A robot's wheel axles are held in their carriers by this plate, which must also keep a slack axle from sliding out. Each robot has four, so 1,200 are needed a year. The axle is 15 mm thick, with a flat 6.5 mm from its centre. The flat is 11.3 mm long and ends in a 1 mm shoulder at each side. The carrier's face lies 6 mm from the axle's centre and has four tapped M4 holes, 8 mm apart along the axle and 22 mm across, centred on the flat. The screws are tightened to 1.5 N m. One kind of carrier has a pocket 29.4 mm wide across the axle. Toward the wheel there is room for 9 mm from the flat's middle, and 12 mm the other way. The driven axles twist with up to 10 N m.

Four M4 screws at 1.5 N m pull with about 7,500 N together. Pressed on a flat 7.5 mm wide, that resists 7,500 N × 3.7 mm = 28 N m before the axle can tip the plate, against 10 N m from the motor.

The same force bends the plate over the axle. Each pair of screws pulls 3,750 N at 7.3 mm from the edge of the flat. On a 6 mm plate, with a section modulus of 78 mm³, that makes 350 MPa. 6061 would yield; 7075 holds, so I mill the plate from 7075 flat bar.

The plate is 16 × 28.8 mm and drops into the pocket. Its middle 11 mm forms a pad that fits between the shoulders with 0.3 mm of play, so the axle stays in even when the screws are loose. Both ends are relieved by 1.3 mm to clear the 1 mm shoulders.

CAD program (build123d, mm):

```python
"""Axle clamp. The origin is the middle of the axle's flat, 6.5 mm from the axle's centre; x runs along the axle and z away from it."""

from build123d import *

PIVOT_GAP = 50  # between the suspension's pivots below and above the axle
BOSS_R = 9.5
BUSH_T = 1
END_PLAY = 0.1
KNUCKLE_H = PIVOT_GAP - 2 * (BOSS_R + BUSH_T + END_PLAY)
CLAMP_L, CLAMP_T = 16, 6  # its screws are tightened to 1.5 N m
CLAMP_PITCH = (8, 22)
CLAMP_PAD, CLAMP_RELIEF = 11, 1.3  # the pad lies between the two shoulders of the flat, so that a slack axle stays in
CLEAR = {3: 3.4, 4: 4.5, 5: 5.5}
SIDES = (-1, 1)
UP = (Align.CENTER, Align.CENTER, Align.MIN)
DOWN = (Align.CENTER, Align.CENTER, Align.MAX)


def grid(dx, dy, x=0, y=0):
    """The corners of a rectangle about x, y."""
    return sorted({(x + i * dx / 2, y + j * dy / 2) for i in SIDES for j in SIDES})


def drill(plane, places, d, depth, lead_in=0.0):
    """Flat-ended holes into the plane, with a chamfer at the mouth."""
    with Locations(plane), Locations(*places):
        Cylinder(d / 2, depth, align=DOWN, mode=Mode.SUBTRACT)
        if lead_in:
            Cone(d / 2, d / 2 + lead_in, lead_in, align=DOWN, mode=Mode.SUBTRACT)


with BuildPart() as clamp:
    with BuildSketch():
        RectangleRounded(CLAMP_L, KNUCKLE_H, 2)
    extrude(amount=CLAMP_T)
    with Locations(*grid(CLAMP_L, 0)):
        Box(CLAMP_L - CLAMP_PAD, KNUCKLE_H, CLAMP_RELIEF, align=UP, mode=Mode.SUBTRACT)
    drill(Plane.XY.offset(CLAMP_T), grid(*CLAMP_PITCH), CLEAR[4], CLAMP_T)

result = clamp.part
```
